Between the two steel side plates of a ratcheting wrench, 4 mm apart and 11 mm wide, this piece fills the handle, seats two pawl springs and stops two pawls after a knock. It locates on 5.4 mm rivet shoulders at 40.75 and 75.75 mm from the small wheel's axis; the pawls pivot at 15.3 and 101.2 mm, and everything repeats when turned half round about the middle. Measured from the first pivot, x along the handle and y across it, the spring's foot presses at (10.5, 2.8) with about 2.5 N, 32 degrees from x towards +y, and must stay there in a 1 m drop, while the pawl's tail, a 1.4 mm radius centred 7.9 mm out and 1.5 degrees below x at rest, must be caught after 15 degrees of lift towards +y; it may weigh 10 g, meets oil and grease, and 20,000 are needed a year.

Solid steel would weigh about 20 g here, twice the allowance, and the loads are only a spring and an occasional knock. Glass-filled nylon, PA6-GF30, does the job at about 3 g and is injection moulded.

The body is 10.8 mm wide, just inside the plates' edges. Pockets 2 mm deep from one face leave a 2 mm floor and walls of about 2 mm, with solid bands round the two 5.6 mm rivet holes. The outer side faces have 1 degree of draft. The pockets' walls lean 1 degree too, so that the pockets narrow towards their floors and the mould's core draws out; leaning the other way, they would widen by about 0.02 mm a side and grip it.

Each end has a horn along one edge, reaching to 6.4 mm from the pivot. Its underside, 3.3 mm off the centreline, meets the pawl's tail at 15 degrees. At the horn's root a 1 mm radius seats the spring's foot. From there the heel falls away at only 15 degrees from square, to hold the foot in; a drop test must confirm it. The two ends match by a half turn, so the piece fits either way round.

The model, in CadQuery:

```python
"""Spacer. Cored out from below. Each end has a notch for a spring's foot, and a horn that stops the pawl."""

from math import cos, radians, sin, tan
import cadquery as cq

SMALL = dict(x=0, pivot=15.3)
LARGE = dict(x=118, pivot=16.8)
GAP = 4  # set by the four rivets' shoulders
SPACER_W, DRAFT = 10.8, 1
SPACER_WALL, SPACER_HOLE = 2, 5.6
POCKET_R, FLOOR_R = 1.5, 0.8
BODY_RIVET_PITCH = 35  # centred between the pawls' rivets, so that the spacer fits either way round
PAWL_RIVET_X = (SMALL["x"] + SMALL["pivot"], LARGE["x"] - LARGE["pivot"])
BODY_RIVET_X = tuple((sum(PAWL_RIVET_X) + side * BODY_RIVET_PITCH) / 2 for side in (-1, 1))
CORNER_R = 1
SPRING_FOOT = cq.Vector(10.5, 2.8)  # its tip in the spacer's notch
SPRING_LINE = 32  # direction of its thrust from tip to tip
HORN_X, HEEL_X = 6.4, 12.2  # ends of the spacer's two edges
HEEL_ANGLE = 15  # steep enough to keep the spring's foot in its notch, with room for the bow to bulge


def polar(length, angle):
    return cq.Vector(length * cos(radians(angle)), length * sin(radians(angle)))


NOTCH = SPRING_FOOT - polar(CORNER_R, SPRING_LINE) + cq.Vector(tan(radians(45 - HEEL_ANGLE / 2)), 1) * CORNER_R

heel_y = NOTCH.y - (HEEL_X - NOTCH.x) / tan(radians(HEEL_ANGLE))
end = [(HORN_X, SPACER_W / 2), (HORN_X, NOTCH.y), (NOTCH.x, NOTCH.y), (HEEL_X, heel_y), (HEEL_X, -SPACER_W / 2)]
left, right = PAWL_RIVET_X
points = [(left + x, y) for x, y in end] + [(right - x, -y) for x, y in end]
outline = cq.Sketch().polygon(points + points[:1]).vertices().fillet(CORNER_R)
spacer = cq.Workplane("XY").placeSketch(outline).extrude(GAP, taper=DRAFT)

# the pockets leave a wall at each end and around each rivet; they narrow towards their floors, to free the mould's core
boss = SPACER_HOLE / 2 + SPACER_WALL
pockets = [
    (left + HEEL_X + SPACER_WALL, BODY_RIVET_X[0] - boss),
    (BODY_RIVET_X[0] + boss, BODY_RIVET_X[1] - boss),
    (BODY_RIVET_X[1] + boss, right - HEEL_X - SPACER_WALL),
]
for start, stop in pockets:
    profile = (
        cq.Sketch()
        .push([((start + stop) / 2, 0)])
        .rect(stop - start, SPACER_W - 2 * SPACER_WALL)
        .reset()
        .vertices()
        .fillet(POCKET_R)
    )
    pocket = (
        cq.Workplane("XY")
        .placeSketch(profile)
        .extrude(GAP - SPACER_WALL, taper=DRAFT)
        .faces(">Z")
        .edges()
        .fillet(FLOOR_R)
    )
    spacer = spacer.cut(pocket)

holes = cq.Workplane("XY").pushPoints([(x, 0) for x in BODY_RIVET_X]).circle(SPACER_HOLE / 2).extrude(GAP)
result = spacer.cut(holes)
```
